Users of a microplate reader change its dye by swapping a filter cube, without tools. This block holds the cube and the optics round it in line.

Datum: the fluorescence beam, at the deck's top.

- Deck: M3 screws 25 mm to each side, 33 mm ahead and 41 mm back. A cover takes the same pattern on top.
- Cube: 40 mm square, centre 47 mm up, lower right edge cut off by 5 mm. It enters from the front; its steel back stops 20 mm behind the beam, held by an 8 x 3 mm magnet. Its flange, 50 mm square with foam behind it, meets the block 40 mm ahead of the beam and shuts out light there.
- At 47 mm up: lamp tube M20 x 1, left, thread 7.5 mm; diode M8 x 1, right, 7 mm; tag reader M12 x 1, right, 26 mm ahead, 9 mm.
- Absorbance beam: 32 mm back, with a 10 mm splitter cube centred 54 mm up and a diode M8 x 1 behind it.
- Lenses at the deck: 18 mm on the first beam, 12 mm on the second.
- No stray light. 1,000 a year.

Cube, lamp, lenses and splitter must share their axes, so I cut all their seats in one block. It is milled from aluminium 6061-T6 and anodised black to swallow stray light.

The block is 60 x 88 x 67.2 mm. Its width leaves 9.9 mm beside the cube's socket, enough for the longest thread, the tag reader's 9 mm.

The socket is open at the top, so a cutter reaches all of it, and the cover closes it. It is 40.2 mm wide, which guides the cube with 0.1 mm on each side. Its mouth is 0.6 mm wider on each side for 4.5 mm, then curves in to the guiding width at 7 mm, so a tilted cube finds its way in. A 2 mm ledge along the lower right edge fits the cube's cut corner; turned any other way, the cube stops against it about 10 mm in.

The magnet lies 0.2 mm below the back face, so the cube stops on the aluminium and not on the magnet. A pocket 10.1 mm wide with flat sides aims the splitter. The lenses sit in bores 4 mm deep in the underside.

The part in FreeCAD (millimetres):

```python
"""Read head.

The origin is the cube's centre, on the fluorescence beam and 47 mm above the deck's top.
x runs to the right, y to the back and z up. DECK_Z and CUBE_Z are heights above the bench.
"""

import FreeCAD as App
import Part
from FreeCAD import Vector

X, Y, Z = Vector(1, 0, 0), Vector(0, 1, 0), Vector(0, 0, 1)
PITCH = {2: 0.4, 2.5: 0.45, 3: 0.5, 4: 0.7}
GLUE = 0.1
DECK_Z, DECK_T = 99, 6
DECK_TOP = DECK_Z + DECK_T
CUBE_Z = 152
ABS_Y = 32
CUBE = 40
CUBE_PLAY = 0.2
TAG_Y = -26
MAGNET_D = 8
MOUTH_PLAY = 0.6
MOUTH_L = 10
HEAD_W = 60
HEAD_YS = (-40, 48)
SPLITTER_Z = 7
HEAD_TOP = CUBE / 2 + CUBE_PLAY
HEAD_HOLES = [(x, y) for x in (-25, 25) for y in (-33, 41)]
LENS_D = 18
SMALL_LENS_D = 12
SEAT = 4
BEAM_D = 15
SPLITTER = 10
TUBE_M = 20


def span(size, middle=0):
    return middle - size / 2, middle + size / 2


def level(points, z):
    return [(p[0], p[1], z) for p in points]


def block(xs, ys, zs, r=0):
    """A box between the given limits; r rounds its upright edges."""
    box = Part.makeBox(xs[1] - xs[0], ys[1] - ys[0], zs[1] - zs[0], Vector(xs[0], ys[0], zs[0]))
    if r:
        upright = [e for e in box.Edges if abs(e.Vertexes[0].Z - e.Vertexes[1].Z) > 1]
        box = box.makeFillet(r, upright)
    return box


def holes(d, depth, points, way=-Z):
    return [Part.makeCylinder(d / 2, depth, Vector(*p), way) for p in points]


def tapped(d, depth, points, way=-Z):
    """Blind threads, drilled two pitches deeper."""
    return holes(d, depth, points, way) + holes(d - PITCH[d], depth + 2 * PITCH[d], points, way)


def mouth(r, zs):
    """The wider first part of the cube's socket, in which a tilted cube rights itself."""
    return block(span(CUBE + CUBE_PLAY + 2 * MOUTH_PLAY), span(2 * MOUTH_L, HEAD_YS[0]), zs, r)


low, half = DECK_TOP - CUBE_Z, (CUBE + CUBE_PLAY) / 2
part = block(span(HEAD_W), HEAD_YS, (low, HEAD_TOP))

cuts = [
    block((-half, half - 2), (HEAD_YS[0], CUBE / 2), (-CUBE / 2, HEAD_TOP)),
    block((-half, half), (HEAD_YS[0], CUBE / 2), (2 - CUBE / 2, HEAD_TOP)),  # the ledge keys the cube
    mouth(5.5, (-CUBE / 2 - MOUTH_PLAY, HEAD_TOP)),
]
for x0, z in ((-half, -CUBE / 2), (half - 11, 2 - CUBE / 2), (half - 13, -CUBE / 2)):  # corner reliefs
    cuts += holes(11, HEAD_TOP - z, [(x0 + 5.5, CUBE / 2, HEAD_TOP)])
cuts += holes(BEAM_D, -low, [(0, 0, 0)])
cuts += holes(8, HEAD_TOP - low, [(0, ABS_Y, HEAD_TOP)])
cuts.append(block(span(SPLITTER + 8.8), span(SPLITTER + GLUE, ABS_Y), (SPLITTER_Z - SPLITTER / 2, HEAD_TOP), 4.3))  # its flats aim the splitter
cuts += holes(LENS_D + GLUE, SEAT, [(0, 0, low)], Z)
cuts += holes(SMALL_LENS_D + GLUE, SEAT, [(0, ABS_Y, low)], Z)
cuts += holes(MAGNET_D + GLUE, 3.2, [(0, CUBE / 2, 0)], Y)
cuts += holes(TUBE_M, HEAD_W / 2, [(0, 0, 0)], -X)
cuts += holes(8, HEAD_W / 2, [(0, 0, 0)], X)
cuts += holes(12, HEAD_W / 2, [(0, TAG_Y, 0)], X)
cuts += holes(8, HEAD_YS[1] - ABS_Y, [(0, ABS_Y, SPLITTER_Z)], Y)
cuts += tapped(3, 8, level(HEAD_HOLES, HEAD_TOP))
cuts += tapped(3, 8, level(HEAD_HOLES, low), Z)

for tool in cuts:
    part = part.cut(tool).removeSplitter()

result = part
Part.show(result)
```
